In a drone's camera gimbal this upright part carries the front roll bearing and the roll servo. Take the roll axis as datum, z up and y sideways. The flanged bearing, 6 mm outside and 2.5 wide, carries up to 31 N downward from the frame and camera. The servo's case, 12.2 x 22.8 mm, enters from behind with its output at z = 44.5 and its body running down from there; its ear holes are 27.8 mm apart at z = 25.3 and 53.1, and its rod can push with up to 38 N. Two side plates, 2 mm thick at y = ±10.5, meet it from behind with 8 mm tabs at z = 17 and 56. A top plate lies at z = 65.5. The moving frame starts 20 mm to each side, just below the axis, and swings 30 degrees. One per drone, 1,000 a year.

Bearing, servo and tabs all need holes in one plane, so a single flat plate holds them in line. I rout it from 2 mm phenolic laminate, which bears these loads easily and takes epoxy in the tab slots.

The plate is 29 mm wide. With the frame swung 30 degrees, its edge still passes about 3 mm away. The lower end narrows to a rounded nose 8 mm below the axis, leaving 5 mm of material under the bearing.

The bearing's hole is 6.04 mm, with room for the bond, and the flange rests on the front face. The servo window is 12.6 x 23.2 mm, 0.2 mm clear all round, with 2.2 mm holes for the ear screws. The tab slots lie below and above the window, not beside it, so the uprights on either side of the servo keep their full 8 mm.

The part in FreeCAD (millimetres):

```python
"""Hanger front, drawn flat with the roll axis through the origin: x runs sideways (y in the brief), y runs up (z in the brief), and z runs forward from the rear face."""

import math

import FreeCAD as App
import Part
from FreeCAD import Vector

M2_CLEAR = 2.2
HUB_T = 2
BOND = 0.04  # room for retaining compound or epoxy in a bonded seat
SERVO = (22.8, 12.2)
SERVO_AXIS = 6.1
SERVO_MID = SERVO_AXIS - SERVO[0] / 2
EAR_PITCH = 27.8
ROLL_Z, SHEET = -71.5, 2
TAB, TAB_PLAY, RELIEF = 8, 0.1, 1.6  # reliefs let the cutter clear a tab's corners
GROMMET_LIP = 2
HANGER_TOP = -ROLL_Z - HUB_T - GROMMET_LIP - SHEET
HANGER_HALF = 14.5
HANGER_SIDE_Y = 10.5
HANGER_NOSE = 8
FRONT_TABS = (17, 56)
ROLL_SERVO_Z = 44.5
PIVOT_D = 6
PIVOT_SEAT_D = PIVOT_D + BOND


def rounded_outline(corners):
    """A plate through corners (x, y, radius)."""
    points = [Vector(x, y, 0) for x, y, radius in corners]
    arcs = []
    for i, (x, y, radius) in enumerate(corners):
        corner = points[i]
        back = (points[i - 1] - corner).normalize()
        ahead = (points[(i + 1) % len(points)] - corner).normalize()
        half = back.getAngle(ahead) / 2
        reach = radius / math.tan(half)
        middle = corner + (back + ahead).normalize() * (radius / math.sin(half) - radius)
        arcs.append((corner + back * reach, middle, corner + ahead * reach))
    edges = []
    for i, arc in enumerate(arcs):
        edges.append(Part.LineSegment(arcs[i - 1][2], arc[0]).toShape())
        edges.append(Part.Arc(*arc).toShape())
    return Part.Face(Part.Wire(edges)).extrude(Vector(0, 0, SHEET))


def both_sides(corners):
    """Corners (x, y, radius), followed by their mirror images across x = 0."""
    return [*corners, *((-x, y, r) for x, y, r in reversed(corners) if x)]


def holes(places, d):
    return [Part.makeCylinder(d / 2, SHEET, Vector(x, y, 0)) for x, y in places]


def mortises(places, angle):
    """Slots for tabs, lying along x turned by angle, relieved at their ends."""
    a, b, r = (TAB + TAB_PLAY) / 2, (SHEET + TAB_PLAY) / 2, RELIEF / 2

    def line(start, end):
        return Part.LineSegment(Vector(*start), Vector(*end)).toShape()

    def relief(start, middle, end):
        return Part.Arc(Vector(*start), Vector(*middle), Vector(*end)).toShape()

    slot = Part.Face(Part.Wire([
        relief((-a, -b, 0), (-a + r, -b - r, 0), (-a + 2 * r, -b, 0)),
        line((-a + 2 * r, -b, 0), (a - 2 * r, -b, 0)),
        relief((a - 2 * r, -b, 0), (a - r, -b - r, 0), (a, -b, 0)),
        line((a, -b, 0), (a, b, 0)),
        relief((a, b, 0), (a - r, b + r, 0), (a - 2 * r, b, 0)),
        line((a - 2 * r, b, 0), (-a + 2 * r, b, 0)),
        relief((-a + 2 * r, b, 0), (-a + r, b + r, 0), (-a, b, 0)),
        line((-a, b, 0), (-a, -b, 0)),
    ])).extrude(Vector(0, 0, SHEET))
    slot = slot.rotated(Vector(0, 0, 0), Vector(0, 0, 1), angle)
    return [slot.translated(Vector(x, y, 0)) for x, y in places]


def servo_window(x, y):
    """Window and ear holes for a servo whose output is at x, y and whose case runs on along -y."""
    mid = y + SERVO_MID
    w, h = (SERVO[1] + 0.4) / 2, (SERVO[0] + 0.4) / 2
    window = rounded_outline([
        (x - w, mid - h, 0.9), (x + w, mid - h, 0.9), (x + w, mid + h, 0.9), (x - w, mid + h, 0.9),
    ])
    return [window, *holes([(x, mid + s * EAR_PITCH / 2) for s in (-1, 1)], M2_CLEAR)]


def hanger_outline(top, tab_heights):
    plate = rounded_outline(both_sides([(5, -HANGER_NOSE, 6), (HANGER_HALF, 5, 6), (HANGER_HALF, top, 1)]))
    return plate.cut([
        *holes([(0, 0)], PIVOT_SEAT_D),
        *mortises([(s * HANGER_SIDE_Y, z) for s in (-1, 1) for z in tab_heights], 90),
    ])


plate = hanger_outline(HANGER_TOP, FRONT_TABS).cut(servo_window(0, ROLL_SERVO_Z))

result = plate
Part.show(result)
```
